Wafers of 150 mm (with a 57.5 mm flat), 200 and 300 mm are held by a vacuum of at least 60 kPa on this spin coater part, which reaches 5000 rpm in one second and 6000 at most, and brakes from 6000 to rest in one second with a 300 wafer. Resist and solvent must not reach the wafer's back or the vacuum passages, and a 150 wafer has to come off with tweezers. It stands on a spindle shoulder, taken as zero, over an 18 mm nose 26 long that has a 5 mm vacuum bore, an M6 thread from 3 under its end (for a vented countersunk screw 20 long, which lets the vacuum through), an O-ring at 16, and two 4 mm drive pins at 7 that reach to radius 13; the wafer lies at 36, and a fixed ring of 48 mm bore surrounds the foot, its top at 23 out to radius 38 and falling to 17 at radius 168; 40 are needed a year.

The wafer touches a raised land 144 across. A 150 wafer overhangs it by 3 mm, so resist from the edge drops past. Two flats, 130 apart, break the land: the wafer's own flat, 69 from the centre, overhangs one by 4, and at the other 10 mm of free edge is left for tweezers.

Four ring grooves and a cross, 2 wide, cover about 2300 mm². At 60 kPa that grips with 138 N. With an assumed friction of 0.2 at a mean radius of 41 it resists 1.1 N m, and a 300 wafer needs 0.00144 × 628 = 0.90 in braking, the harder case; the grip is to be tested.

It is turned from 6061 for low inertia, and thins from 10 at the hub to 4 at the 160 mm rim. A groove under the rim makes drips fall there. The drive slot runs right across the hub for balance. It is hard-anodised, with the bore masked.

The part in CadQuery (millimetres):

```python
"""Chuck. Wafer chuck 150: wafers of 150 and more overhang its raised land, which keeps resist from their backs and out of its grooves. The hub stands on z = 0."""

import cadquery as cq

CLEAR = {2.5: 2.9, 3: 3.4, 4: 4.5, 5: 5.5, 6: 6.6, 8: 9}
NOSE_D = 18
CHUCK_Z = 300
CHUCK_TOP = 336
CHUCK_D = 160
CHUCK_HUB_D = 40
NOSE_L = 26
CHUCK_LAND_D, CHUCK_FLATS, CHUCK_STEP, CHUCK_RIM = 144, 130, 2.5, (4, 8)  # step and rim: under the top
DRIP_GROOVE_R, DRIP_GROOVE_W, DRIP_GROOVE_DEPTH = 76, 2.5, 1.5
DRIVE_PIN_D = 4
CHUCK_GROOVES, GROOVE_W, GROOVE_DEPTH, DRIVE_SLOT_W, DRIVE_SLOT_DEPTH, CHUCK_SINK_D = (19, 32, 45, 58), 2, 0.8, DRIVE_PIN_D + 0.1, 9.5, 13.5


def ring(radius, width, z, depth):
    """A ring about z, from z up by depth (down if negative)."""
    return cq.Workplane("XY", origin=(0, 0, z)).circle(radius + width / 2).circle(radius - width / 2).extrude(depth)


top, hub, rim, land, bore = CHUCK_TOP - CHUCK_Z, CHUCK_HUB_D / 2, CHUCK_D / 2, CHUCK_LAND_D / 2, NOSE_D / 2
edge, under = (top - down for down in CHUCK_RIM)
mouth = bore + 0.6  # lets the O-ring past the edges of the drive slot

section = (
    cq.Sketch()
    .polygon([
        (mouth, 0), (hub, 0), (hub, under - 2), (rim - 10, under), (rim, under), (rim, edge), (land, top - CHUCK_STEP), (land, top),
        (CHUCK_SINK_D / 2, top), (CHUCK_SINK_D / 2, top - 0.97), (CLEAR[6] / 2, top - 4.42), (CLEAR[6] / 2, NOSE_L + 1),
        (bore, NOSE_L + 1), (bore, DRIVE_SLOT_DEPTH + 2), (mouth, DRIVE_SLOT_DEPTH + 0.5), (mouth, 0),
    ])
    .vertices(cq.selectors.NearestToPointSelector((hub, under - 2, 0)))
    .fillet(3)
)
part = cq.Workplane("XZ").placeSketch(section).revolve(360, (0, 0, 0), (0, 1, 0))

# the wafer's flat overhangs one flat of the land, and tweezers go in at the other
flat_x = (CHUCK_FLATS / 2 + rim) / 2
part = part.cut(
    cq.Workplane("XY", origin=(0, 0, top - CHUCK_STEP))
    .pushPoints([(-flat_x, 0), (flat_x, 0)])
    .rect(rim - CHUCK_FLATS / 2, 2 * rim)
    .extrude(CHUCK_STEP)
)

# vacuum grooves
for radius in CHUCK_GROOVES:
    part = part.cut(ring(radius, GROOVE_W, top, -GROOVE_DEPTH))
for size in ((2 * CHUCK_GROOVES[-1], GROOVE_W), (GROOVE_W, 2 * CHUCK_GROOVES[-1])):
    part = part.cut(cq.Workplane("XY", origin=(0, 0, top)).rect(*size).extrude(-GROOVE_DEPTH))

# drips fall from the rim, and cannot creep to the hub
part = part.cut(ring(DRIP_GROOVE_R, DRIP_GROOVE_W, under, DRIP_GROOVE_DEPTH))

# drive slot, right across for balance; unless the pins are in it, the screw is too short to catch
part = part.cut(cq.Workplane("XY").rect(CHUCK_HUB_D, DRIVE_SLOT_W).extrude(DRIVE_SLOT_DEPTH))

result = part
```
